A paint nozzle's carriage, 70 mm high with a 30.2 x 8.2 mm groove and a plate that closes it, has to slide over 80 mm below a fixed block and be clamped by a knob screw at any height. Measured down from the block's middle, two M5 screws on the centreline hold the part at 8 and 24 mm, the block ends at 35 mm, and the moving carriage's middle runs from 70 to 150 mm, where it must meet a stop with an 8.5 mm screw head. A hand may pull the nozzle with 50 N, up to 221 mm below the lower screw; paint and wash water run over it, and 400 are needed a year.

The groove asks for a 30 x 8 mm bar, which is sold as drawn flat, so the part is sawn to length and keeps its drawn faces as the slideway. 304 stands paint and washing without a coat that the knob's screw would wear through.

A pull of 50 N bends it with 50 × 0.221 = 11 Nm at the lower screw. The section beside the 5.5 mm hole is 24.5 × 8² / 6 = 261 mm³, so it sees 42 MPa against a yield of 215.

The bar is 200 mm long, from 2 mm above the block's middle to 198 below. At its lowest, the carriage ends at 185 mm. The stop screw's thread is therefore at 189.25 mm, half a head further down. At the top the plate that closes the carriage's groove meets the block itself, so no second stop is needed.

The model, in FreeCAD:

```python
"""Nozzle rail."""

import FreeCAD as App
import Part
from FreeCAD import Vector


def grid(xs, ys, z=0):
    return [Vector(x, y, z) for y in ys for x in xs]


CLEAR = {2.5: 2.8, 3: 3.4, 4: 4.5, 5: 5.5, 6: 6.6, 8: 8.4, 12: 12.2}
TOOL_Z = 305
NOZZLE_CARRIAGE_Z = 195
NOZZLE_RANGE = (-40, 40)
RAIL_W = 30
RAIL_T = 8
CARRIAGE_H = 70
CAP_HEAD = 8.5
CARRIAGE_HOLES = grid((0,), (-8, -24))
STOP_OFFSET = (CARRIAGE_H + CAP_HEAD) / 2
NOZZLE_STOP = Vector(0, NOZZLE_CARRIAGE_Z - TOOL_Z + NOZZLE_RANGE[0] - STOP_OFFSET, 0)


def pierce(shape, places, diameter, reach=9):
    """Round holes along z of each place, reach to either side of it."""
    return shape.cut([Part.makeCylinder(diameter / 2, 2 * reach, p - Vector(0, 0, reach)) for p in places])


NOZZLE_RAIL_ENDS = (NOZZLE_STOP.y - 9, 2)

part = Part.makeBox(
    RAIL_W,
    NOZZLE_RAIL_ENDS[1] - NOZZLE_RAIL_ENDS[0],
    RAIL_T,
    Vector(-RAIL_W / 2, NOZZLE_RAIL_ENDS[0], 0),
)
part = pierce(part, CARRIAGE_HOLES, CLEAR[5])
part = pierce(part, [NOZZLE_STOP], 5)

result = part
Part.show(result)
```
